Fingers turn this knob to lock or free the dose setting on a laboratory dispenser.

It runs on an M4 stainless screw that cannot turn. The screw passes through a plastic pointer and, when clamped, ends 9 mm beyond the pointer's outer face. That face is flat and round, 12.8 mm across, with a 4.2 mm hole; the knob presses on it. Two turns back, 1.4 mm, free the setting, and the user then slides the whole clamp along by the knob.

Tightening takes an estimated 120 N·mm, loosening 80 N·mm, many times over the product's life. Gloves may be wet. The knob meets splashes of acids, alkalis and solvents and is autoclaved in place at 121 °C. Plan for 20,000 pieces a year.

What matters here is a thread that lasts and a grip that wet gloves can turn. PP-GF30 gives a stiffer thread than plain PP and bears the splashes and the autoclave. The knob is moulded with a cored hole, then tapped M4.

The thread is 10.5 mm deep. The screw uses 9 mm of it when clamped, so it cannot bottom before the knob presses on the pointer. Two turns back, 7.6 mm is still engaged. The hole is blind, which covers the screw's end.

The foot is 11.5 mm across and stays within the pointer's 12.8 mm face. From there the knob tapers to 6.4 mm over a length of 16.5 mm, enough for two fingertips. Halfway along it is about 8 mm thick, so 120 N·mm takes 120/8 = 15 N at each finger. Ten shallow flutes keep the fingers from slipping. They follow the taper, and at the thread's inner end they leave about 1.5 mm of wall.

The model, in FreeCAD:

```python
"""Lock knob."""

import math

import FreeCAD as App
import Part
from FreeCAD import Vector

KNOB_D, KNOB_TIP_D, KNOB_L, KNOB_FLUTES, KNOB_TAPPED = 11.5, 6.4, 16.5, 10, 10.5
SCREW_D = 4
SCREW_PITCH = 0.7


def turned(*corners, rounds=()):
    """A solid round z from (radius, z) corners; rounds: (corner's index, radius)."""
    points = [Vector(x, 0, z) for x, z in corners]
    radii = dict(rounds)
    edges = []
    last = points[-1]  # the first and last corners stay sharp
    for index, corner in enumerate(points):
        if index in radii:
            radius = radii[index]
            back = (points[index - 1] - corner).normalize()
            ahead = (points[index + 1] - corner).normalize()
            half = back.getAngle(ahead) / 2
            reach = radius / math.tan(half)
            start, end = corner + back * reach, corner + ahead * reach
            middle = corner + (back + ahead).normalize() * (radius / math.sin(half) - radius)
            edges.append(Part.LineSegment(last, start).toShape())
            edges.append(Part.Arc(start, middle, end).toShape())
            last = end
        else:
            edges.append(Part.LineSegment(last, corner).toShape())
            last = corner
    outline = Part.Face(Part.Wire(edges))
    return outline.revolve(Vector(0, 0, 0), Vector(0, 0, 1), 360)


def flute(radius, length, growth):
    """A cutter for grip grooves: round at its lower end, widening upward."""
    return turned((0, 0), (radius, 0), (radius + growth, length), (0, length), rounds=[(1, 0.9 * radius)])


r, tip, core = KNOB_D / 2, KNOB_TIP_D / 2, (SCREW_D - SCREW_PITCH) / 2
knob = turned((SCREW_D / 2, 0), (r, 0), (r - 0.1, 1.5), (r - 1, 3.5), (tip, KNOB_L), (1.5, KNOB_L), (1.2, KNOB_L - 0.4), (0, KNOB_L - 0.4),
              (0, KNOB_TAPPED + 3), (core, KNOB_TAPPED + 2), (core, KNOB_TAPPED), (SCREW_D / 2, KNOB_TAPPED), rounds=[(4, 0.8)])

cutter = flute(0.9, KNOB_L, 0)
tilted = App.Placement(Vector(r - 0.5, 0, 3.5), App.Rotation(Vector(0, 1, 0), -6.5))
flutes = []
for i in range(KNOB_FLUTES):
    turn = App.Placement(Vector(0, 0, 0), App.Rotation(Vector(0, 0, 1), i * 360 / KNOB_FLUTES))
    flutes.append(cutter.transformed((turn * tilted).toMatrix()))
knob = knob.cut(flutes)

result = knob
Part.show(result)
```
